Design the lid of a slim relay socket's housing, a tray 5.0 mm deep; all depths here run from its rim. The lid may add 0.7 mm outside and must snap on for good, into eleven wells, open through the tray's back, whose 0.8 mm ledges end 4.4 deep and overlap a catch by 0.4. It locates in three bores of 1.9 mm and five of 1.3 mm. Inside, it keeps down copper bars whose faces lie 4.2 deep and a circuit board 2.7 deep, shuts the open side of five clamps with springs 3.2 wide at the leg and 4.6 at the loop, and stops each wire 14.8 mm in from its terminal's face. It also closes the front of the relay bay's floor, down to 3.2 deep, and of five bridge slots 1.2 mm wide, down to 2.8. Beside each spring it guides the 4.2 mm wide nose of a release pusher and stops it after 2.5 mm. At each wire funnel a cheek of the housing stands 0.7 mm above the rim, and the lid must clear it. Live springs near the seam need a 3 mm surface path to the outside. Air reaches 60 °C, and 500,000 are needed a year.

The lid is a 0.7 mm plate of injection-moulded, flame-retardant PA6 with everything else standing on its inner face, so one mould direction forms it.

Eleven arms 0.8 mm thick catch 4.5 mm down, 0.1 mm past the ledges. Bending 0.4 mm aside strains them by 1.5 x 0.8 x 0.4 / 4.5² = 2.4%, once. A window beside each arm lets a mould pin shape the underside of its barb, which saves a slide.

Pegs of 1.7 and 1.1 mm enter the bores with 0.2 mm of play. Pads end 0.1 mm above bars and board, so they hold without forcing the lid open. Cheeks 0.8 mm high shut the clamps and guide the pushers, and sloping dents steer each wire under its spring. Lips 1.7 mm high lap the seam over the springs and lengthen the surface path. A shelf 3.1 mm high completes the bay's floor, and tongues 2.8 mm high fill the front of the bridge slots.

CAD program (CadQuery, mm):

```python
"""Cover. y = 0 is the middle of the socket's width: the housing's rim lies at y = -2.5, and depths run from it toward +y."""

import cadquery as cq
from math import cos, radians, sin, sqrt, tan

WIDTH, SKIN, WALL, DRAFT, PLAY, SEAM = 6.4, 0.7, 0.8, 0.6, 0.2, 0.15
FRONT, BACK = -WIDTH / 2, WIDTH / 2
RIM, FLOOR = FRONT + SKIN, BACK - SKIN  # inner faces of cover and housing
BELLY, LEDGE = 12, 22.9
FLANK = [(42.2, BELLY, 4.5), (43.5, LEDGE, 0.3)]
GATE = (1.2, 38)
GATE_D = 4.4
GATE_DEPTH = 0.25
SEAT = 6.8
EDGE = 17.7
RECESS = 35.5
HEEL_X = EDGE - RECESS
SOLE = [(-15.4, BELLY), (-14.7, 11.3, 0.5), (-18.4, 7), (-18.4, 6.35), (HEEL_X, 6.2), (HEEL_X, SEAT),
        (13.2, SEAT), (15.2, 9.6), (15.8, 11.4, 0.5), (EDGE, BELLY)]
HOOK_PEG = (18.7, 14.5)
CORNER, STEP_X, STEP_Z, SLANT = (41.3, 41.7), 7.7, 19.3, 35
INPUTS, OUTPUTS = [(-1, 0), (-1, 1)], [(1, 0), (1, 1), (1, 2)]  # (side, step) of A2, A1 and 12, 11, 14
TERMINALS = INPUTS + OUTPUTS


def polar(centre, radius, angle):
    return centre[0] + radius * cos(radians(angle)), centre[1] + radius * sin(radians(angle))


def uv(u, v, *radius):
    return *polar(polar(CORNER, -u, SLANT), v, SLANT + 90), *radius


def on(terminal, points):
    side, step = terminal
    # everything at a terminal steps inward with STEP_X and up with STEP_Z
    return [(side * (x - step * STEP_X), z + step * STEP_Z, *radius) for x, z, *radius in points]


def box(x0, x1, z0, z1):
    return [(x0, z0), (x1, z0), (x1, z1), (x0, z1)]


def slanted(points):
    return [uv(*p) for p in points]


def each(points):
    return [on(t, points) for t in TERMINALS]


def spots(point):
    return [p for p, in each([point])]


NOTCH_X, NOTCH_TOP = 39.2, 26.4
NOSE = [(NOTCH_X, LEDGE, 0.5), (NOTCH_X, NOTCH_TOP), (41.2, NOTCH_TOP), uv(0, -7.1, 5), (*CORNER, 0.6)]
SHIELD = [(-1, -2.9), (5.3, -2.9, 0.6), (5.3, -6.9, 1), (1.5, -10.1), (-1, -10.1)]  # the funnel's cheek
FUNNEL = 6.9
WIRE_STOP = 14.8
CHANNEL_LOW = -2.7
STROKE = 2.5
RAIL_V, RAIL_T = -3.7, 0.6  # rails carry the pusher's nose to the end of its stroke
PUSHER_HEEL = 8.5
CHAMBER_X = 30.9
LIP, LIP_H = [(31.2, 41.55), (39.2, 41.15), (39.2, 40.4), (39, 40.25), (31.2, 40.65)], 1.7  # the cover laps the seam over each spring: 3 of creepage
LOOP = (5.7, 0.15)
LOOP_R = 1.8
SPRING_T = 0.32
SPRING_W = 3.2
LOOP_POST_BORE = 1.3
CHEEK_Y = -SPRING_W / 2 - 0.1
BAY_LEFT = -14
BAY_RIGHT = 14.3
BAY = 65.4
BAY_WALL = 1
BAY_LIP = 13.3
TOWER_TOP = 80.8
BAY_ROOM = box(BAY_LEFT, BAY_RIGHT, BAY, 82)
BAY_W = 5.2
PIN_GAPS, FIRST_PIN = [3.78, 11.34, 5.04, 5.04], -12.5
PINS = [FIRST_PIN + sum(PIN_GAPS[:n]) for n in range(5)]
PIN_HOLE_Y = 0.7
DIVIDERS = [x - PIN_GAPS[-1] / 2 for x in PINS[2:]]
BAR_T = 0.8
BAR_R = 0.7
BAR_Y = FLOOR - BAR_T
BAR_X = CHAMBER_X + 0.15
BRIDGE_Z = 24.25
BRIDGE_GAP = 1.2
CONTACT_Z = 53.7
BOARD_T, BOARD_Y = 0.8, BAR_Y - BAR_R
BOARD_POSTS, POST_D = [(-27.5, 20.5), (-10, 15.5), (12.7, 24), (-3.6, 39), (-20.2, 52)], 1.6
PIVOT = (-21.8, BAY)
TOWER_LEFT, TOWER_R, ROOF = -25.6, 13.9, LEDGE + 2 * STEP_Z
EJECTOR_X = (-5.5, DIVIDERS[0] - WALL / 2 - SEAM)
SIGHT = box(-4.6, -3, 56.5, 59.1)
WINDOWS = [((-29, 13.8), 90, 2.1), ((30, 13.8), 90, 2.1), ((-0.5, 8.6), 90, 2.1), ((-16.8, 73.4), 180, 2.2),
           ((-40.9, 19.5), 0, 2.6), ((40.9, 19.5), 0, 2.6),
           *[(p, side * (SLANT - 90), 2) for p, (side, _) in zip(spots(uv(9.9, -9.8)), TERMINALS)]]
WINDOW_W = 1.4
DENT = [(8.3, -1.5, 0.4), (13.6, -3.4, 0.6), (13.8, -5.1, 0.5), (11.2, -4.9, 0.8), (10.9, -6.6, 0.4), (7.8, -6.6, 0.4)]
DENT_SLOPE = 5
ARM_T = 0.8
BARB = 0.5
CATCH_Y = 2
PEGS, PEG_D, PEG_L = [PIVOT, (-16.7, 69.8), HOOK_PEG], 1.7, 2  # tie the cover to pivot, stop and hook


def profile(points, y, grow=0):
    """A closed side view at y, with rounded corners and all its sides moved out by grow."""
    turn = sum(a[0] * b[1] - a[1] * b[0] for a, b in zip(points, points[1:] + points[:1]))
    points = points[::1 if turn > 0 else -1]
    corners = []
    for a, b, c in zip(points[-1:] + points[:-1], points, points[1:] + points[:1]):
        corner = cq.Vector(*b[:2])
        into = (corner - cq.Vector(*a[:2])).normalized()
        out = (cq.Vector(*c[:2]) - corner).normalized()
        bend, spread, along = into.cross(out).z, 1 + into.dot(out), into + out
        corner = corner + cq.Vector(along.y, -along.x) * (grow / spread)
        if len(b) == 3:
            radius = b[2] + (grow if bend > 0 else -grow)
            reach = radius * abs(bend) / spread
            middle = corner + (out - into).normalized() * (radius * (1 / sqrt(spread / 2) - 1))
            corners.append([corner - into * reach, middle, corner + out * reach])
        else:
            corners.append([corner])
    last = corners[-1][-1]
    sketch = cq.Workplane("XZ", origin=(0, y, 0)).moveTo(last.x, last.y)
    for first, *arc in corners:
        sketch = sketch.lineTo(first.x, first.y)
        if arc:
            sketch = sketch.threePointArc(*[(p.x, p.y) for p in arc])
    return sketch.close()


def bodies(shapes):
    return cq.Workplane(obj=cq.Compound.makeCompound(shapes))


def drafted(outlines, start, end, angle=DRAFT, grow=0):
    """Side views extruded from y = start to end, narrowing as they go."""
    inset = abs(end - start) * tan(radians(angle))
    return bodies([cq.Solid.makeLoft([profile(points, start, grow).val(), profile(points, end, grow - inset).val()], True)
                   for points in outlines])


def discs(centres, diameter, start, end, angle=DRAFT):
    """Round posts from y = start to end, narrowing as they go."""
    height = abs(end - start)
    tip = diameter / 2 - height * tan(radians(angle))
    return bodies([cq.Solid.makeCone(diameter / 2, tip, height, cq.Vector(x, start, z), cq.Vector(0, end - start, 0))
                   for x, z in centres])


def at_windows(start, end, extra=0):
    """A rectangle at each window, from start to end across it and longer by extra."""
    outlines = []
    for middle, angle, length in WINDOWS:
        half = (length + extra) / 2
        outlines.append([polar(polar(middle, u, angle), v - WINDOW_W / 2, angle + 90)
                         for u, v in box(-half, half, start, end)])
    return outlines


def side_wall(bay_edge):
    """The outline that housing and cover share."""
    right = FLANK + [p for t in OUTPUTS for p in on(t, NOSE)]
    left = on(INPUTS[0], FLANK) + [p for t in INPUTS for p in on(t, NOSE)]
    top = [(BAY_RIGHT, TOWER_TOP), (BAY_LIP, 78.2), (BAY_LIP, bay_edge), (BAY_LEFT, bay_edge), (BAY_LEFT, 76),
           (-16, 80), (TOWER_LEFT, 80), (TOWER_LEFT, ROOF)]
    return SOLE + right + top + left[::-1]


def bridge_gaps(play=0):
    return each(box(NOTCH_X - WALL - 0.3 + play, NOTCH_X + PLAY - 2 * play,
                    BRIDGE_Z - BRIDGE_GAP / 2 + play, BRIDGE_Z + BRIDGE_GAP / 2 - play))


def pusher_guides(start, *below):
    """Beside each spring: a rail and a stop for the pusher's nose."""
    stop = PUSHER_HEEL + STROKE
    guide = [(start, RAIL_V), (stop, RAIL_V), (stop, CHANNEL_LOW), (stop + WALL, CHANNEL_LOW), (stop + WALL, RAIL_V - RAIL_T), *below]
    return each(slanted(guide))


def wire_ramps(y, grow):
    """The sloping dents in the cover that steer each wire under its spring."""
    ramps = []
    for points in each(slanted(DENT)):
        z = points[0][1]
        wedge = (cq.Workplane("YZ")
                 .polyline([(y, z), (y, z - 10), (y + 10 * tan(radians(DENT_SLOPE)), z - 10)]).close()
                 .extrude(60, both=True))
        ramps.append(profile(points, y, grow).extrude(-1).intersect(wedge).val())
    return bodies(ramps)


def snap_arms():
    return at_windows(WINDOW_W - BARB, WINDOW_W + ARM_T, -0.6)


wire_stop = [uv(WIRE_STOP, -8, 0.4), uv(WIRE_STOP, -4.3), (BAR_X, 29.7), (BAR_X, 26.6, 0.4)]
tower_corner = (drafted([box(TOWER_LEFT - 1, BAY_LEFT, 76.5, 81)], RIM, FRONT, angle=0)
                .cut(discs([PIVOT], 2 * TOWER_R, RIM, FRONT)))
cover = (
    drafted([side_wall(BAY - PLAY)], RIM, FRONT)
    .cut(tower_corner)
    .cut(drafted(each(slanted(SHIELD)), RIM, FRONT, angle=-DRAFT, grow=SEAM))
    .union(wire_ramps(RIM, SKIN))
    .cut(wire_ramps(FRONT, 0))
    .union(discs([GATE], GATE_D + 1, RIM, RIM + GATE_DEPTH, angle=45))  # keeps the wall even under the dimple
    .cut(discs([GATE], GATE_D, FRONT, FRONT + GATE_DEPTH, angle=45))
    .cut(drafted([BAY_ROOM], RIM, -BAY_W / 2, angle=0))
)
# wire stops, pegs, pads that keep bars and board down, and tongues for the bridge slots
cover = (
    cover.union(drafted(each(wire_stop), RIM, BAR_Y - 0.1))
    .union(discs(PEGS, PEG_D, RIM, RIM + PEG_L, angle=2))
    .union(discs(spots(uv(*LOOP)), LOOP_POST_BORE - PLAY, RIM, RIM + PEG_L, angle=2))
    .union(discs([(x, CONTACT_Z) for x in PINS[2:]], POST_D, RIM, BAR_Y - 0.1))
    .union(discs(BOARD_POSTS, POST_D, RIM, BOARD_Y - BOARD_T - 0.1))
    .union(drafted(bridge_gaps(0.1), RIM, 0.3))
)
# cheeks that shut the clamps' open side, and lips over the springs
cheeks = pusher_guides(FUNNEL + PLAY, (WIRE_STOP + 0.3, RAIL_V - RAIL_T), (WIRE_STOP + 0.3, -7.5), (FUNNEL + PLAY, -7.5))
lips = (drafted(each(LIP), RIM, RIM + LIP_H)
        .cut(discs(spots(uv(*LOOP)), 2 * LOOP_R + SPRING_T + 0.1, RIM, RIM + LIP_H, angle=-DRAFT)))
cover = (
    cover.union(drafted(cheeks, RIM, CHEEK_Y))
    .union(lips)
    .union(drafted([box(EJECTOR_X[1] + PLAY, BAY_RIGHT - 0.1, BAY - BAY_WALL, BAY)], RIM, PIN_HOLE_Y - 0.1))
)
# snap arms
cover = cover.union(drafted(snap_arms(), RIM, BACK - PLAY))
tips = cover.edges(">Y").vals()
barbs = [min(tips, key=lambda e: (e.Center() - cq.Vector(x, BACK, z)).Length) for (x, z), *_ in WINDOWS]
cover = (
    cover.newObject(barbs).chamfer(BARB)
    .cut(drafted(at_windows(0, WINDOW_W), FRONT, CATCH_Y))
    .cut(drafted([SIGHT], FRONT, RIM))
)

result = cover
```
